We need the roof of a racing quadcopter's equipment bay, 100 a year. It ties eight posts together and carries the battery. Datum: craft centre, x forward, z = 0 at the plate's underside.

Posts, M3, stand at x = -63.5, -27, 27 and 68.5, y = ±13.5. Two side plates push 7 x 2 mm tabs up at (38.5, ±14). Between them a camera pivots at (50, 0, -15); its 16.6 mm lens reaches 29 mm from the pivot and tilts 15° to 45° up, so it passes through the plate's level.

Battery, camera and camera mount above press down with 16 N at full thrust, mostly between x = -27 and 27. A 20 mm strap runs round the plate at x = -1, so stay under 39 mm wide there. A 36 mm flight controller at the centre must be reachable from above. Cables need places to be tied, with ties 2.5 mm wide and 1 mm thick. At the tail a printed bar, 27 mm wide, lies 0.2 mm below the plate from x = -69.5 to -64.5.

The load is light and the shape flat, so I rout it from 2 mm phenolic laminate, 35 mm wide and 145.5 mm long.

Two 20 x 20 mm windows over the flight controller give access. They leave 15 mm of width between the middle posts, which span 54 mm. Spread over that span, 16 N gives 16 x 54 / 8 = 108 N mm, and 108 / (15 x 2² / 6) = 11 MPa, well within the laminate. Two smaller windows lie ahead and behind.

From x = 53 forward an 18 mm notch lets the lens swing with 0.7 mm each side. The two prongs that remain are 8.5 mm wide and hold the front posts. The tab slots have 0.1 mm of play and relieved corners, so that square tabs seat after a round cutter. All five 3 mm holes take cable ties. The rearmost, at (-62, 0), clears the bar at the tail by 1 mm. At x = -64.5 the bar would half cover it: a tie 2.5 mm wide would find √(1.5² - 1.25²) = 0.8 mm beside the bar, and it needs 1 mm.

The part in CadQuery (millimetres):

```python
"""Top plate."""

import cadquery as cq

SIDES = (-1, 1)  # right, left
TOP_T = 2
POST_Y = 13.5
POST_X = (-63.5, -27, 27, 68.5)
M3_CLEAR = 3.2
TOP_W = 35
TAIL_X, NOSE_X, END_W = -72, 75.5, 12
TOP_WINDOWS = [(-35, 0, 16, 14), (-12, 0, 20, 20), (12, 0, 20, 20), (34, 0, 14, 14)]
WINDOW_R = 3
TIE_HOLES = [(-62, 0), (-51, -6), (-51, 6), (47, -7), (47, 7)]  # the first clears the bar at the tail
TIE_HOLE_D = 3
NOTCH_X, NOTCH_W = 53, 18  # the lens looks out through the top plate
TAB_X = 38.5
TAB_L = 7
TAB_PLAY = 0.1
SLOT_RELIEF_R = 0.8
EYE_W = 26
POSTS = [(x, s * POST_Y) for x in POST_X for s in SIDES]
CHEEK_Y = EYE_W / 2 + TOP_T / 2


def both_sides(half):
    """A closed outline from its left half."""
    return half + [(x, -y) for x, y in reversed(half) if y]


def deck_outline(width):
    return both_sides([(TAIL_X, END_W / 2), (POST_X[0] - 3.5, width / 2), (POST_X[3] + 3, width / 2), (NOSE_X, END_W / 2)])


def tab_slot():
    x, y, r = (TAB_L + TAB_PLAY) / 2, (TOP_T + TAB_PLAY) / 2, SLOT_RELIEF_R
    return (
        cq.Workplane("XY")
        .moveTo(-x, y)
        .threePointArc((-x + r, y + r), (-x + 2 * r, y))
        .lineTo(x - 2 * r, y)
        .threePointArc((x - r, y + r), (x, y))
        .lineTo(x, -y)
        .threePointArc((x - r, -y - r), (x - 2 * r, -y))
        .lineTo(-x + 2 * r, -y)
        .threePointArc((-x + r, -y - r), (-x, -y))
        .close()
        .extrude(TOP_T)
    )


notch = cq.Workplane("XY").center(NOTCH_X + 30, 0).slot2D(60, NOTCH_W).extrude(TOP_T)
nose = cq.Workplane("XY").center(POST_X[3] + 10, 0).rect(10, TOP_W).extrude(TOP_T)

plate = cq.Workplane("XY").polyline(deck_outline(TOP_W)).close().extrude(TOP_T).cut(notch).cut(nose)
plate = plate.edges("|Z").filter(lambda e: e.Center().x < 0).fillet(4)
plate = plate.edges("|Z").filter(lambda e: e.Center().x > POST_X[3]).fillet(1.5)

plate = plate.faces(">Z").workplane(origin=(0, 0, 0)).pushPoints(POSTS).hole(M3_CLEAR)
plate = plate.faces(">Z").workplane(origin=(0, 0, 0)).pushPoints(TIE_HOLES).hole(TIE_HOLE_D)

for x, y, length, width in TOP_WINDOWS:
    window = cq.Workplane("XY").center(x, y).rect(length, width).extrude(TOP_T).edges("|Z").fillet(WINDOW_R)
    plate = plate.cut(window)

for s in SIDES:
    plate = plate.cut(tab_slot().translate((TAB_X, s * CHEEK_Y, 0)))

result = plate
```
